This part lies between a robot's flat aluminium base, above, and the foot of a motor bracket, below. Coordinates are in mm, with y along the motor.

- The foot covers x ±230, y 38 to 282, but is open between x ±100 beyond y 160.
- Four M10 bolts pass at (±166, 61) and (±169, 219), and two 8 mm dowels at (±198, 70).
- The tip of an M16 bolt may stand 3 mm out of the base, under the foot, at (50, 130) on half the units and (−50, 130) on the rest.
- A cable bush, 37 mm across, hangs out of the base at (0, 252).

The foot must sit flat and level. The dowels, not your part, locate it. Your part must stay up by itself while the bracket is lifted. Twelve a year.

The bolt tip is the reason for a spacer: it would hold the foot off the base. A 6 mm plate with 20 mm holes gives the 3 mm tip room. The holes are at both (±50, 130), so one symmetrical plate serves either hand.

Flatness passes straight through to the motor, so the plate is laser-cut from ground-flat 6061 and then drilled. Its outline stands 10 mm or more outside the foot at the sides and ends, which supports the foot's edge there. A notch 176 mm wide, from y 150 outward, clears the cable bush.

The M10 holes are 11 mm. The dowel holes are 9 mm for 8 mm pins, so the plate can't fight the dowels. Two countersunk M4 screws at (±209, 209) hold it overhead, with their heads flush; afterwards the bracket clamps it.

The model, in CadQuery:

```python
"""Seat plate, drawn upside down: z 0 lies against the base, z 6 against the foot."""

import cadquery as cq

BASE_R = 360                # robot's centre to the motor's axis
CLEAR = {3: 3.4, 4: 4.5, 5: 5.5, 6: 6.6, 10: 11, 16: 17.5}
SUNK_HEAD = {4: 8.96, 5: 11.2}


def both_sides(half):
    """An outline or a hole pattern, completed by its mirror image in x."""
    return [*half, *((-x, *rest) for x, *rest in reversed(half))]


SEAT_T = 6
FOOT_BOLTS = both_sides([(166, 61), (169, 219)])
FOOT_DOWELS, FOOT_DOWEL = both_sides([(198, 70)]), 8     # the first in a hole of the foot, the second in a slot
SEAT_OUTLINE = both_sides([(255, 28, 4), (255, 150, 4), (187, 272, 4), (160, 296, 4), (88, 296, 4), (88, 150, 30)])
SEAT_SCREWS = both_sides([(209, 209)])
CROSS_R = 410
MOUNT_PLACES = (-400, -130, 130, 400)
BOLT_RELIEFS, BOLT_RELIEF_D = both_sides([(CROSS_R - BASE_R, MOUNT_PLACES[2])]), 20     # for the M16 bolt's tip, on either hand


def plate(corners, thickness):
    """A plate on z 0 through (x, y, corner radius)."""
    body = cq.Workplane("XY").polyline([c[:2] for c in corners]).close().extrude(thickness)
    for x, y, radius in corners:
        if radius:
            body = body.edges(cq.selectors.NearestToPointSelector((x, y, thickness / 2))).fillet(radius)
    return body


seat = (
    plate(SEAT_OUTLINE, SEAT_T)
    .faces(">Z").workplane(origin=(0, 0, SEAT_T))
    .pushPoints(FOOT_BOLTS).hole(CLEAR[10])
    .pushPoints(FOOT_DOWELS).hole(FOOT_DOWEL + 1)
    .pushPoints(BOLT_RELIEFS).hole(BOLT_RELIEF_D)
    .pushPoints(SEAT_SCREWS).cskHole(CLEAR[4], SUNK_HEAD[4], 90)
)

result = seat
```
